- One of two side plates that join a jack's handle socket to its pump. This is the plate on the +y side; an opposite plate takes the other half of the load, and the two must not spread apart.
- Datum: the plunger's pin, along y at x = 0, z = 0; centre plane y = 0; handle towards −x.
- 8 mm pins at x = 0 (plunger, 13 mm thick) and x = 25 (link, 9.5 mm thick).
- The pins leave 20.2 mm between head and clip for both plates.
- Above lies the round socket, 28.6 mm across, axis at z = 24.3, reaching from x = −42 forwards. The plate is fixed to it for good.
- With the handle pressed down, the 18 mm pump barrel ends 11.6 mm below the pins.
- Load: 4.4 kN on the plunger's pin, shared by the two plates, reversing to light pull on each stroke.
- 1,500 a year.

The plunger needs 13 mm between the plates, so this one stands 6.75 mm off the centre plane. At 3.04 mm thick, the pair measures 19.6 mm over its outer faces and fits the pins. Each plate takes 2.2 kN at the plunger's pin, or 91 MPa on 8 × 3.04 mm of hole. S355 sheet is enough.

The blank is cut flat and then pressed. Behind x = −10 the plate is joggled inwards at 30° until its tail lies on the centre plane. There it meets the opposite plate, and a 4 mm rivet through both stops them from spreading.

The upper edge runs at z = 11.7, where a plate this far off centre touches the round socket, and gives a straight line for the weld. The lower edge is 10 mm below the pins, clear of the barrel. The two pin holes are reamed to 8 mm.

CAD program (OpenSCAD, mm):

```openscad
// Far cheek.

$fn = 96;

PIN_D = 8;
PIN_SPACING = 25;
SOCKET_D = 28.575;
CHEEK_T = 3.04;
CHEEK_GAP = 13.5;
CHEEK_R = 10;
JOGGLE_X = -10;
JOGGLE = 30;
JOGGLE_R = 3;
TAB_X = -40;
TAB_Z = -8;
RIVET_X = -32;
RIVET_Z = -1;
RIVET_D = 4;
LEVER_W = CHEEK_GAP + 2 * CHEEK_T;
SOCKET_Z = CHEEK_R + SOCKET_D / 2;
JOGGLE_RUN = (CHEEK_GAP / 2 - (2 * JOGGLE_R + CHEEK_T) * (1 - cos(JOGGLE))) / sin(JOGGLE);
JOGGLE_END = JOGGLE_X - (2 * JOGGLE_R + CHEEK_T) * sin(JOGGLE) - JOGGLE_RUN * cos(JOGGLE);

function on_circle(radius, across) = sqrt(radius^2 - across^2);

// Points along an arc about a centre, both ends included
function arc(centre, radius, from, to) =
    let (steps = ceil(abs(to - from) * $fn / 360))
    [for (i = [0:steps])
        let (a = from + (to - from) * i / steps)
        centre + radius * [cos(a), sin(a)]];

// A cheek seen from the side, about the plunger's pin, with its holes.
module cheek_side() {
    top = SOCKET_Z - on_circle(SOCKET_D / 2, CHEEK_GAP / 2);
    rear = PIN_SPACING + CHEEK_R - 1;
    tab = JOGGLE_END - 0.5;

    rotate([90, 0, 0])
        linear_extrude(2 * LEVER_W, center = true)
            difference() {
                polygon(concat(
                    [[TAB_X, CHEEK_R]],
                    arc([TAB_X + 3, TAB_Z + 3], 3, 180, 270),
                    arc([tab - 3, TAB_Z + 3], 3, 270, 360),
                    [[tab, -4]],
                    arc([0, 0], CHEEK_R, 180 + asin(4 / CHEEK_R), 270),
                    arc([rear - 7, -CHEEK_R + 7], 7, 270, 360),
                    arc([rear - 1, top - 1], 1, 0, 90),
                    [[JOGGLE_X + 2, top], [JOGGLE_X + 1, CHEEK_R]]
                ));
                for (x = [0, PIN_SPACING])
                    translate([x, 0])
                        circle(d = PIN_D);
                translate([RIVET_X, RIVET_Z])
                    circle(d = RIVET_D + 0.1);
            }
}

outer = CHEEK_GAP / 2;
inner = CHEEK_T;
// the bends' centres
first = [JOGGLE_X, outer - JOGGLE_R];
second = [JOGGLE_END, inner + JOGGLE_R];

// The joggled sheet, seen from above
module plate() {
    translate([0, 0, -20])
        linear_extrude(40)
            polygon(concat(
                [[50, outer + CHEEK_T]],
                arc(first, JOGGLE_R + CHEEK_T, 90, 90 + JOGGLE),
                arc(second, JOGGLE_R, -90 + JOGGLE, -90),
                [[-50, inner], [-50, 0]],
                arc(second, JOGGLE_R + CHEEK_T, -90, -90 + JOGGLE),
                arc(first, JOGGLE_R, 90 + JOGGLE, 90),
                [[50, outer]]
            ));
}

intersection() {
    plate();
    cheek_side();
}
```
